Wiring in a steel cabinet runs along the frame and up the door, and at 29 places a small holder must give a cable tie something to pass under; that makes 5,800 a year. The bundle, 5 to 14 mm thick, lies lengthwise on the holder, and a tie up to 5 mm wide is threaded beneath it from one side by hand, after the frame has been coated. Most holders sit on steel tubes 40 mm wide or more, but the narrowest is a door stiffener 20 mm wide with corners of 2.5 mm radius, which leaves a flat of 15 mm; the load is no more than the weight of the cables and a hand's tug on the tie.

With 5,800 a year and hardly any load, the holder should be a piece of bar with a few bends. I use S235 flat bar of 10 x 2 mm, cut and bent into a hat 50 mm long and 14 mm high. Steel can be welded straight to frame and stiffener and then gets its powder coat with them, so no tube has to be drilled.

The 10 mm width fits on the stiffener's 15 mm flat and leaves room for a weld. Each foot reaches 12 mm beyond its leg.

Under the top there is an opening 22 mm wide and 12 mm high. A 5 mm tie goes through easily, even with paint on the edges, and fingers can catch its end on the other side. The bundle rests on the top and the tie draws it down. All four bends have an inside radius of 2 mm, one thickness of the bar.

The part in FreeCAD (millimetres):

```python
"""Tie bridge."""

import FreeCAD as App
import Part
from FreeCAD import Vector

BRIDGE_W, BRIDGE_T, BRIDGE_L, BRIDGE_SPAN, BRIDGE_H = 10, 2, 50, 24, 14

X_IN = BRIDGE_SPAN / 2 - BRIDGE_T / 2
X_OUT = BRIDGE_SPAN / 2 + BRIDGE_T / 2


def round_bends(shape, corners, radius):
    """Fillet the edges along Y that pass through the (x, z) corners, on both sides."""
    edges = [
        e for e in shape.Edges
        if any(
            e.CenterOfMass.distanceToPoint(Vector(s * x, 0, z)) < 1e-3
            for x, z in corners
            for s in (-1, 1)
        )
    ]
    return shape.makeFillet(radius, edges)


# Outline of the strip seen edge on, with sharp bends
BRIDGE_HALF = [
    (X_OUT, BRIDGE_H),
    (X_OUT, BRIDGE_T),
    (BRIDGE_L / 2, BRIDGE_T),
    (BRIDGE_L / 2, 0),
    (X_IN, 0),
    (X_IN, BRIDGE_H - BRIDGE_T),
]
outline = BRIDGE_HALF + [(-x, z) for x, z in reversed(BRIDGE_HALF)]
points = [Vector(x, -BRIDGE_W / 2, z) for x, z in outline]
edge_on = Part.Face(Part.makePolygon(points + [points[0]]))
bridge = edge_on.extrude(Vector(0, BRIDGE_W, 0))

# Bends with an inside radius of one thickness
bridge = round_bends(bridge, [(X_OUT, BRIDGE_T), (X_IN, BRIDGE_H - BRIDGE_T)], BRIDGE_T)
bridge = round_bends(bridge, [(X_IN, 0), (X_OUT, BRIDGE_H)], 2 * BRIDGE_T)

result = bridge
Part.show(result)
```
